Design the plate that carries a 369 g desktop robot car. 10,000 a year; no tool for parts over 90 mm. Datum: plate centre, x forward, y left, mm.

- Tyres 44 diameter, 19 wide, centred (19.5, ±43.5), axle 5 above the plate.
- Motor clamps: M2 at (10, ±26) and (29, ±26).
- Casters below: 2 mm screws at (±52, ±7.5). The rear one carries 1.3 N.
- Posts to the deck above: M3 at (45, ±35) and (-27, ±47).
- Cell holder on top: M3 at (-31, ±13); 3 mm feet at (-46.5, ±33.5) and (-15.5, ±33.5).
- Sensor board flat underneath: M3 at (25.7, ±11). Solder joints stand up at y 0 and ±11: within 6 x 7 at x 38.3, and within 7 diameter at x 15.5. Its five-wire lead rises at x -6.5.
- An upright board's tab, 7.2 x 1.6, centred (46.8, 0), must be gripped.

Overall width limit: 120.

The rear feet of the cell holder reach 58.8 mm from the centre, so I make the plate a 120 mm disc. At that size a mould is ruled out. Bare 1.6 mm FR4, drilled and routed, needs no tool and comes flat and stiff.

Notches 46.5 mm long, cut in from y = ±32, clear the tyres by 2 mm at their inner walls. Behind the axle, the narrowest section is across the three 7.6 mm holes at x 15.5: 64 - 23 = 41 mm. There the rear caster gives at most 1.3 N x 67.5 mm over 41 x 1.6²/6 = 17.5 mm³, or 5 MPa.

Three 7 x 8 windows and those three holes let the sensor board lie flat. A 16 x 6 slot passes its lead. The tab's slot is 1.9 wide with round ends, and the tab's four corners bite 0.08 mm into them, which holds the board upright at nominal size. But tab and slot are each routed to about ±0.1 mm, and the laminate's thickness varies by ±0.16: at the loose end, with the slot 0.1 longer and wider, the bite becomes a gap of 0.06 mm. The slot alone therefore doesn't ensure the grip, so once the board is pressed home it also gets a 5 mm dab of hot-melt glue at each end of its 32 mm foot, at y ±16, on top of the plate. The middle of the foot stays free, because the board's plug lies close behind it. The glue adds a hand step to each car, and must be cut before the board can be changed.

The price is a web of only 1.15 mm between each front post hole and its notch.

CAD program (CadQuery, mm):

```python
"""Lower deck."""

from math import sqrt
import cadquery as cq

SIDES = (1, -1)  # left, right
M2_HOLE = 2.2
M3_HOLE = 3.2
ROUTED_PLAY = 0.3
DECK_D, BOARD = 120, 1.6
LONG_POSTS = [(x, s * y) for x, y in ((45, 35), (-27, 47)) for s in SIDES]
NOTCH_X, NOTCH_LENGTH, NOTCH_Y, ROUTER_R = 19, 46.5, 32, 1
LOW_SLOT_X, LOW_SLOT = -6.5, (16, 6)  # the line sensor's lead
LEAD_RELIEF_D = 7.6
EYE_RELIEF = (7, 8)
AXLE_X = 19.5
BRACKET_Y = 26
BRACKET_HOLES = 19
CASTER_X = 52
CASTER_HOLES = 15
HOLDER_X = -31
HOLDER_HOLES = 26
DISPLAY_X, DISPLAY_TAB = 46, (7.2, 1.5)
TAB_BITE = 0.08  # at nominal size; hot-melt glue at both ends of the display's foot makes the grip sure
TAB_SLOT = BOARD + ROUTED_PLAY
TAB_SLOT_CENTRES = DISPLAY_TAB[0] - 2 * sqrt((TAB_SLOT / 2 + TAB_BITE) ** 2 - (BOARD / 2) ** 2)
LINE_X = 43
LINE_PITCH = 11
LINE_EYES = 4.7
LINE_HOLES = 17.3
LINE_TRIMMERS = 27.5

LINE_SCREWS = [(LINE_X - LINE_HOLES, s * LINE_PITCH) for s in SIDES]
BRACKET_SCREWS = [(AXLE_X + a * BRACKET_HOLES / 2, s * BRACKET_Y) for s in SIDES for a in SIDES]
CASTER_SCREWS = [(s * CASTER_X, a * CASTER_HOLES / 2) for s in SIDES for a in SIDES]
HOLDER_SCREWS = [(HOLDER_X, s * HOLDER_HOLES / 2) for s in SIDES]


def rounded_cutter(points, length, width):
    """Blocks with routed corners, as thick as the deck."""
    return cq.Workplane("XY").pushPoints(points).rect(length, width).extrude(BOARD).edges("|Z").fillet(ROUTER_R)


notches = rounded_cutter([(NOTCH_X, s * (NOTCH_Y + DECK_D / 4)) for s in SIDES], NOTCH_LENGTH, DECK_D / 2)
eyes = rounded_cutter([(LINE_X - LINE_EYES, k * LINE_PITCH) for k in (-1, 0, 1)], *EYE_RELIEF)

result = (
    cq.Workplane("XY")
    .circle(DECK_D / 2)
    .extrude(BOARD)
    .cut(notches)
    .pushPoints(LONG_POSTS + HOLDER_SCREWS + LINE_SCREWS)
    .circle(M3_HOLE / 2)
    .cutBlind(BOARD)
    .pushPoints(BRACKET_SCREWS + CASTER_SCREWS)
    .circle(M2_HOLE / 2)
    .cutBlind(BOARD)
    .pushPoints([(LINE_X - LINE_TRIMMERS, k * LINE_PITCH) for k in (-1, 0, 1)])
    .circle(LEAD_RELIEF_D / 2)
    .cutBlind(BOARD)
    .cut(eyes)
    .pushPoints([(LOW_SLOT_X, 0)])
    .slot2D(*LOW_SLOT, 90)
    .cutBlind(BOARD)
    .pushPoints([(DISPLAY_X + BOARD / 2, 0)])
    .slot2D(TAB_SLOT_CENTRES + TAB_SLOT, TAB_SLOT, 90)
    .cutBlind(BOARD)
)
```
